We need the wall half of a three-pole motor overload relay, which stays up while the relay is changed. In mm: x from the middle, y down from the line screws, z out from the sole.

Rail 35 x 7.5 (IEC 60715) centred at y 20, or M4 screws at (-18, -11.4) and (12, 48.6). A 16 wide latch with a 12 N spring takes the lower rail lip.

Three links, 11 x 1.2, pitch 14, reach y -5.6 with tops at z 64; their M4 x 10 screws, with clamps 1.9 high under the heads, take 1.7 N m. Two bay covers hook in at x ±19, z 70 and 51. A marker tag's legs, 9.6 across, enter at z 87.3.

The relay (3 N) slides up to y 11.4. Noses 4.6 wide surround its pins, 3.1 beside each screw, z 65. Two lugs end at y 26.4, z 13.5. Its underside lies at z 14.5, and a notch 3.2 deep crosses its upper face from z 42 to 56.

690 V, 5.5 air between poles, finger-safe, 55 °C. 200,000 a year.

The block has to grip the rail, keep three poles apart and release the relay while staying fixed itself. It is moulded in PA6-GF30 V0, which is stiff enough for rail hooks and still bends in a snap; a thermoset would crack there.

- **Rail.** The recess is 35.4 mm wide. Fixed hooks reach 2 mm behind the upper lip, so 1.6 mm remains with a 35 mm rail at the far side.
- **Poles.** The links are only 3 mm apart in a straight line. The bay walls stand about 8.6 mm out past them, so the air path round a wall exceeds 16 mm. The 5 mm pin windows leave 9 mm between them.
- **Screw torque.** A floor below each link ties the bay walls together. With the relay off, though, an empty screw driven home ends at z 64 + 1.9 - 10 = 55.9. It would run 1.1 mm into a floor with its top at z 57, and could break it. The floor's top therefore lies at z 55.5, 0.4 mm clear of the screw.
- **Relay.** A 1.7 mm tongue has two barbs that catch 0.8 mm behind the lugs. Sliding the relay on strains it 1.5 x 1.7 x 0.8 / 16.4² = 0.8%. Pressing its free end releases the relay.

CAD program (CadQuery, mm):

```python
"""Block body. Here y = 0 is the relay's face, 11.4 below the line screws from which the brief measures."""

import cadquery as cq

DRAFT = 0.5
WALL = 1.5
PLAY = 0.1
POLES, SIDES = (1, 0, -1), (1, -1)
BLOCK_X, BLOCK_BACK, BLOCK_FRONT, BAY_BACK, COLUMN_Y, RECESS_Y = 22, -0.2, -26, -2.9, -7.5, -1.4
BASE_TOP, HEAD_BOTTOM, WALL_TOP, BLOCK_TOP, BASE_FRONT, BASE_BACK = 7, 49.7, 78.7, 79.9, -13.2, 44
PITCH = 14
BAY = 5.8
LINK_TOP = 64
SKIRT = 5.5
SHROUD_RIB, INSERT_RIB, SHROUD_HOOK, INSERT_HOOK = 75, 57.5, 68.7, 49.9
FOOT_TOP, HOLDER_TOP, HOLDER_UNDER, TAG_X, TAG_Y, TAG_LEG, TIE_TOP = 5.5, 87.3, 83.5, -1, -4.2, 4.8, 55.5
RAIL_Y, RAIL_WIDTH, RAIL_FLOOR, RAIL_SLOT, RAIL_GRIP = -9, 35.4, 4.5, 1.3, 2  # IEC 60715 top hat 35
RAIL_END = RAIL_Y + RAIL_WIDTH
LATCH_TRAVEL = 2.5
LATCH_SEATS = (32.5, 41.5)
RAIL_HOOKS, FIXING = ((8.5, 17.5), (-6.5, 6.5), (-14, -8.5)), (12, 37.2)  # the second M4 fixing lies 30 x 60 from the foot's
TONGUE_X = (5, 8.5)
TONGUE_TOP = 13.3
TONGUE_END = 34
LUG_Y = 15
PIN_X = 3.1
PIN_Z = 65
POWER_T = 1.2


def poly(*corners):
    """A closed outline."""
    return cq.Sketch().polygon([*corners, corners[0]])


def rect(u0, u1, v0, v1):
    return cq.Sketch().push([((u0 + u1) / 2, (v0 + v1) / 2)]).rect(abs(u1 - u0), abs(v1 - v0))


def disc(u, v, diameter):
    return cq.Sketch().push([(u, v)]).circle(diameter / 2)


def pad(axis, start, end, outline, taper=0):
    """Extrudes an outline, given in the other two axes; taper narrows it toward its end."""
    plane, way = {"x": ("YZ", 1), "y": ("XZ", -1), "z": ("XY", 1)}[axis]
    return (
        cq.Workplane(plane)
        .workplane(offset=way * start)
        .placeSketch(outline)
        .extrude(way * (end - start), taper=taper)
    )


def side_view(*corners):
    """The room inside a (y, z) profile, to trim features with."""
    return pad("x", -30, 30, poly(*corners))


cheek = side_view((-1, 6), (6.5, 6), (BLOCK_BACK, 15), (BLOCK_BACK, 42.1), (3, 44.1), (3, 49.2), (BLOCK_BACK, 53), (-1, 53))

body = pad("y", BLOCK_BACK, BLOCK_FRONT, rect(-BLOCK_X, BLOCK_X, HEAD_BOTTOM, WALL_TOP), DRAFT)
for end, z0, z1 in ((BAY_BACK, HEAD_BOTTOM, BLOCK_TOP), (COLUMN_Y, -1, HEAD_BOTTOM + 1),
                    (BASE_FRONT, -1, BASE_TOP), (BASE_BACK, -1, BASE_TOP)):
    body = body.union(pad("y", BLOCK_BACK, end, rect(-BLOCK_X, BLOCK_X, z0, z1), DRAFT))

# slotted foot
foot_room = pad("z", -2, 6, rect(-22, -14.2, -27.2, 0)).edges("|Z").fillet(1)
body = body.union(pad("y", BASE_FRONT, -27.5, rect(-21.85, -14.3, -1, FOOT_TOP), DRAFT).intersect(foot_room))
body = body.cut(pad("z", 0, -2, rect(-30, 30, -30, 50)))
body = body.cut(pad("z", 0, 6, rect(-18 - 1.9, -18 + 1.9, -22.8, -17.6), DRAFT))
for y in (-22.8, -17.6):
    body = body.cut(pad("z", 0, 6, disc(-18, y, 4.5), DRAFT))
body = body.cut(pad("z", 0, BASE_TOP, disc(*FIXING, 4.5), DRAFT))

# tag holder
holder_room = (
    side_view((0, 70), (BAY_BACK, 70), (BAY_BACK, HOLDER_UNDER), (-6.5, 84.8), (-6.5, 90), (0, 90))
    .edges(cq.selectors.NearestToPointSelector((0, -6.5, 84.8)))
    .fillet(0.8)
)
body = body.union(pad("y", BLOCK_BACK, -6.5, rect(-11, 11, WALL_TOP, HOLDER_TOP), DRAFT).intersect(holder_room))
body = body.cut(pad("z", HOLDER_TOP, HOLDER_UNDER,
                    rect(TAG_X - TAG_LEG - PLAY, TAG_X + TAG_LEG + PLAY, TAG_Y - 1.2, TAG_Y + 0.4)))

# wire bays with grooved walls
for k in POLES:
    x = k * PITCH
    body = body.cut(pad("y", BLOCK_FRONT, BAY_BACK, rect(x - BAY, x + BAY, HEAD_BOTTOM - 0.3, BLOCK_TOP + 1), DRAFT))
    for z, end in ((SHROUD_RIB, -7), (LINK_TOP - POWER_T / 2, -18), (INSERT_RIB, -18)):
        body = body.cut(pad("y", BLOCK_FRONT, end, rect(x - BAY - 0.75, x + BAY + 0.75, z - 0.8, z + 0.8), DRAFT))
    # ledges and a stop for the link; a floor ties the walls against the screw's torque, clear of an empty screw driven home
    body = body.union(pad("y", BAY_BACK, -16.8, rect(x - BAY - 0.2, x + BAY + 0.2, TIE_TOP - WALL, TIE_TOP), DRAFT))
    for s in SIDES:
        for z0, z1 in ((LINK_TOP - POWER_T - WALL, LINK_TOP - POWER_T), (LINK_TOP + PLAY, LINK_TOP + WALL)):
            body = body.union(pad("y", BAY_BACK, -16.8, rect(x + s * 4.6, x + s * (BAY + 0.2), z0, z1), DRAFT))
    body = body.union(pad("y", BAY_BACK, -6.9, rect(x - BAY, x - 4.8, LINK_TOP - 2, LINK_TOP + 1), DRAFT))
    body = body.cut(pad("y", BLOCK_BACK, -7, rect(x + PIN_X - 2.5, x + PIN_X + 2.5, TIE_TOP + PLAY, PIN_Z + 2.5), DRAFT))
body = body.cut(side_view((-27, 80), (-23.6, 80), (-24.4, 75.8), (-25, 75.6), (-25.3, 70.4), (-24.8, 70.2),
                          (-24.8, 69.2), (-25.6, 69), (-25.9, 49), (-27, 49)))

# coring of column and base
body = body.cut(pad("y", BLOCK_BACK, RECESS_Y, rect(-20.3, 20.3, BASE_TOP + 1, WALL_TOP - 0.5)))
for s in SIDES:
    body = body.cut(pad("y", COLUMN_Y, BAY_BACK, rect(s * 0.8, s * 12, BASE_TOP + 1, HEAD_BOTTOM - 2), DRAFT))
    body = body.cut(pad("y", RECESS_Y, COLUMN_Y + WALL, rect(s * 13.5, s * 20.2, BASE_TOP + 1.5, HEAD_BOTTOM - 2), DRAFT))
    body = body.cut(pad("z", LINK_TOP + 1, BLOCK_TOP, poly((s * 19.6, -19.6), (s * 21, -27), (s * 19.6, -27))))
    body = body.cut(pad("z", 0, RAIL_FLOOR, rect(s * 16, s * 20, RAIL_END + 2, BASE_BACK - 2), DRAFT))
    body = body.cut(pad("z", 0, RAIL_FLOOR, rect(s * 10, s * 14.5, RAIL_END + 2, 33.2 if s > 0 else BASE_BACK - 2), DRAFT))
    for z in (SHROUD_HOOK, INSERT_HOOK):
        body = body.cut(pad("y", BAY_BACK, RECESS_Y,
                            rect(s * (PITCH + SKIRT - 1.5), s * (PITCH + SKIRT + 0.05), z - PLAY, z + 3 + PLAY)))
    # cheeks key into the relay's notch, and rails carry it
    body = body.union(pad("y", BLOCK_BACK, 7, rect(s * 20.3, s * BLOCK_X, 5, 55), DRAFT).intersect(cheek))
    body = body.union(pad("y", RECESS_Y, 18, rect(s * 10.4, s * 12.2, BASE_TOP - 1, 14.55), DRAFT))

# a springy tongue latches the relay, and is pressed down at its end to free it
body = body.union(pad("y", RECESS_Y, TONGUE_END,
                      rect(-TONGUE_X[1] - 0.5, TONGUE_X[1] + 0.5, TONGUE_TOP - 1.7, TONGUE_TOP), DRAFT))
for s in SIDES:
    body = body.union(pad("x", s * TONGUE_X[0], s * TONGUE_X[1], poly(
        (RECESS_Y, TONGUE_TOP - 0.5), (RECESS_Y, TONGUE_TOP), (LUG_Y + 0.05, TONGUE_TOP + 0.15),
        (LUG_Y + 0.05, TONGUE_TOP + 1), (LUG_Y + 0.6, TONGUE_TOP + 1), (LUG_Y + 3.8, TONGUE_TOP - 0.5))))
    body = body.cut(pad("y", BAY_BACK, RECESS_Y,
                        rect(s * (TONGUE_X[0] - 0.2), s * (TONGUE_X[1] + 0.2), TONGUE_TOP, TONGUE_TOP + 2.5)))

# DIN foot to IEC 60715: recess, fixed hooks and the latch's guide
body = body.cut(pad("z", 0, RAIL_FLOOR, rect(-30, 30, RAIL_Y, RAIL_END), DRAFT))
lip = RAIL_FLOOR - RAIL_SLOT
for x0, x1 in RAIL_HOOKS:
    body = body.union(pad("x", x0 + PLAY, x1 - PLAY, poly(
        (RAIL_Y - 1, 0), (RAIL_Y + 0.5, 0), (RAIL_Y + RAIL_GRIP, lip - 1), (RAIL_Y + RAIL_GRIP, lip), (RAIL_Y - 1, lip))))
    body = body.cut(pad("y", BASE_FRONT, COLUMN_Y, rect(x0, x1, lip - 0.06, BASE_TOP + 1), DRAFT))
body = body.cut(pad("z", 0, RAIL_FLOOR, rect(-20.3, -15.5, BASE_FRONT + 1.4, RAIL_Y - 1.4), DRAFT))
body = body.cut(pad("z", 0, lip, rect(-4.3, 4.3, RAIL_END - 1, RAIL_END + 2 + LATCH_TRAVEL), DRAFT))
body = body.cut(pad("y", BASE_BACK, RAIL_END - 1, rect(-8.35, 8.35, 1.25, lip + 0.3), DRAFT))
body = body.cut(pad("z", 0, RAIL_FLOOR - 0.2, rect(-2, 2, RAIL_END + 4, LATCH_SEATS[1]), DRAFT))

result = body
```
